- Joins a servo motor to a gear housing and keeps the gear's grease in.
- Datum: the housing's outer face, z = 0, motor toward +z.
- Housing: Ø82 bore, open for at least 10 mm; four M5 screws come through it at 0°, 90°, 180° and 270° on Ø100, into the gear.
- Motor: face at z = 12, 80 mm square flange with its sides across those four directions, Ø70 pilot 3 high, four M6 screws on Ø90 at 45°, shaft Ø19 with a shaft seal in the motor.
- The wave generator on the shaft is Ø80 and its hub Ø32, ending at z = -7. For service, motor and generator must come out together.
- Motor torque up to 10 N m either way; grease inside, 5 to 40 °C around.
- 1,600 a year.

Every fit here is round and about one axis, so I turn the piece from 6061 and drill it afterwards.

A 7 mm spigot of Ø81.96 centres it in the housing. The generator, at Ø80, passes the same Ø82 bore, so adapter, motor and generator leave as one unit once the four M5 screws are out. Those screws stand 50 mm from the axis, outside the motor's 40 mm half-width, and can be reached with the motor in place.

The plate is Ø110 and 12 mm thick, with M6 threads right through for the motor. The pilot's seat is 4 mm deep for a 3 mm pilot, so the flange always seats first. The hub ends level with the spigot, and a Ø40 bore keeps the two 4 mm apart.

Two grooves, 1.15 mm deep, take 1.5 mm O-rings: one round the spigot, one in the face toward the motor. Each ring is squeezed by a little over a fifth. The way along the shaft is closed by the motor's own seal.

CAD program (CadQuery, mm):

```python
"""Motor adapter. Shuts the gear's grease in with two O-rings, and comes out with motor and wave generator in one."""

import math
import cadquery as cq

CLEAR = {3: 3.4, 4: 4.5, 5: 5.5, 6: 6.6, 8: 9, 10: 11}
LEAD_IN = 0.5
GEAR_PILOT = 110
GEAR_IN_PCD = 100
GEAR_IN_N = 16
ADAPTER_T, ADAPTER_SPIGOT, ADAPTER_SPIGOT_H, ADAPTER_BORE = 12, 82, 7, 40
ORING_CORD = 1.5
ORING_GROOVE = 2.1
ORING_DEPTH = 1.15
ORING_MOTOR = 74
SPIGOT_SEAL_Z = -3.5
BIG = dict(side=80, pilot=70, pcd=90, hole=7, shaft=19, reach=35, key=6, key_l=25, rotor=42)
MOTOR_PILOT_H = 3


def ring(pcd, count, start=0):
    """Points evenly spaced on a circle."""
    return [(pcd / 2 * math.cos(a), pcd / 2 * math.sin(a)) for a in (math.radians(start + 360 * k / count) for k in range(count))]


def turned(profile):
    """Revolves a profile of (radius, z) about the upright through the origin."""
    return cq.Workplane("XZ").polyline(profile).close().revolve(360, (0, 0), (0, 1))


def discs(points, d, z0, z1):
    return cq.Workplane("XY", origin=(0, 0, z0)).pushPoints(points).circle(d / 2).extrude(z1 - z0)


def oring_groove(bore, face, way):
    r = (bore + ORING_CORD) / 2
    return turned([(r - ORING_GROOVE / 2, face), (r + ORING_GROOVE / 2, face), (r + ORING_GROOVE / 2, face + way * ORING_DEPTH), (r - ORING_GROOVE / 2, face + way * ORING_DEPTH)])


GEAR_IN = ring(GEAR_IN_PCD, GEAR_IN_N)
GEAR_LONG = GEAR_IN[::4]


def motor_holes(motor):
    return ring(motor["pcd"], 4, 45)


ADAPTER_FIT = ADAPTER_SPIGOT / 2 - 0.02
ADAPTER_OUTSIDE = [(ADAPTER_FIT - LEAD_IN, -ADAPTER_SPIGOT_H), (ADAPTER_FIT, LEAD_IN - ADAPTER_SPIGOT_H), (ADAPTER_FIT, 0), (GEAR_PILOT / 2, 0), (GEAR_PILOT / 2, ADAPTER_T)]
ADAPTER_INSIDE = [(BIG["pilot"] / 2 + LEAD_IN, ADAPTER_T), (BIG["pilot"] / 2, ADAPTER_T - LEAD_IN), (BIG["pilot"] / 2, ADAPTER_T - MOTOR_PILOT_H - 1), (ADAPTER_BORE / 2, ADAPTER_T - MOTOR_PILOT_H - 1), (ADAPTER_BORE / 2, -ADAPTER_SPIGOT_H)]

floor, low, high = ADAPTER_FIT - ORING_DEPTH, SPIGOT_SEAL_Z - ORING_GROOVE / 2, SPIGOT_SEAL_Z + ORING_GROOVE / 2

result = (
    turned(ADAPTER_OUTSIDE + ADAPTER_INSIDE)
    .cut(turned([(floor, low), (ADAPTER_SPIGOT, low), (ADAPTER_SPIGOT, high), (floor, high)]))
    .cut(oring_groove(ORING_MOTOR, ADAPTER_T, -1))
    .cut(discs(GEAR_LONG, CLEAR[5], 0, ADAPTER_T))
    .cut(discs(motor_holes(BIG), 6, 0, ADAPTER_T))
)
```
